Background: two ends of a timing belt lie on a toothed bar in a slider and must be held down so that the teeth cannot climb out. An overtightened screw must not crush the belt.

Heights are from the belt's back as it lies free.
- Belt 10 mm wide; toothed bar 43 mm long.
- The belt lies in a window 47 x 11 mm, corner radii 2.7.
- Beyond both ends of the window are flat steel seats at +6.0, in a groove 11 mm wide. Each has an M3 thread, 54.6 mm apart, centred on the window.
- A moving steel strip passes overhead, as low as +10.3 at 31.5 mm from the middle. Nothing may stand up into it.
- The belt should be pressed by 0.1 mm.
- Needed: 1,000 a year.

The squeeze should come from a dimension and not from torque. So the plate has two ears that seat on the steel and a tongue that reaches 6.1 mm below them. With the belt's back 6.0 mm below the seats, it is pressed by 0.1 mm however hard the screws are turned.

That step is the one close size. Tongue face and ear seats are therefore milled in one set-up, from 6061.

The tongue is 43 x 10.6 mm: it covers every tooth on the bar and just clears the window's rounded corners. Overall the plate is 63 mm long, so each ear bears on 8 mm of steel. The ears are 3.9 mm thick, which puts the top at +9.9, 0.4 mm under the strip at its lowest. Countersunk M3 screws keep that face flat.

CAD program (CadQuery, mm):

```python
"""Clamp plate. Origin 41.3 mm below the back of the free belt, under the middle of the toothed bar. Its ears seat on the slider, so the screws cannot crush the belt."""

import math
import cadquery as cq

SIDES = (-1, 1)
CLEAR = {2: 2.2, 2.5: 2.7, 3: 3.4, 4: 4.5}
SINK_D = {3: 6.8}  # for ISO 10642 heads
LEAD = 0.4  # lead-in chamfers
BELT_PITCH = 3
PULLEY_TEETH = 24
BELT_BACK = 1.22
CORD_OFFSET = 0.38
FEED_PER_TURN = PULLEY_TEETH * BELT_PITCH
PULLEY_R = FEED_PER_TURN / (2 * math.pi) - CORD_OFFSET
AXIS_Z = 29
BELT_LAND_Z = AXIS_Z + PULLEY_R
BELT_TOP_Z = BELT_LAND_Z + BELT_BACK
EAR_Z = 47.3
STEP_Z = 51.2
CLAMP_W = 10.6
CLAMP_TEETH = 7
CLAMP_SQUEEZE = 0.1
CLAMP_L = 2 * CLAMP_TEETH * BELT_PITCH + 1
CLAMP_PLATE_L = 63
CLAMP_SCREW_X = 27.3

plate = (
    cq.Workplane("XY", origin=(0, 0, EAR_Z))
    .rect(CLAMP_PLATE_L, CLAMP_W)
    .extrude(STEP_Z - EAR_Z)
    .edges("|Z")
    .fillet(1)
)
bar = (
    cq.Workplane("XY", origin=(0, 0, EAR_Z))
    .rect(CLAMP_L, CLAMP_W)
    .extrude(BELT_TOP_Z - CLAMP_SQUEEZE - EAR_Z)
)
plate = plate.union(bar).faces("<Z").edges("|Y").chamfer(LEAD)

result = (
    plate.copyWorkplane(cq.Workplane("XY", origin=(0, 0, STEP_Z)))
    .pushPoints([(s * CLAMP_SCREW_X, 0) for s in SIDES])
    .cskHole(CLEAR[3], SINK_D[3], 90)
)
```
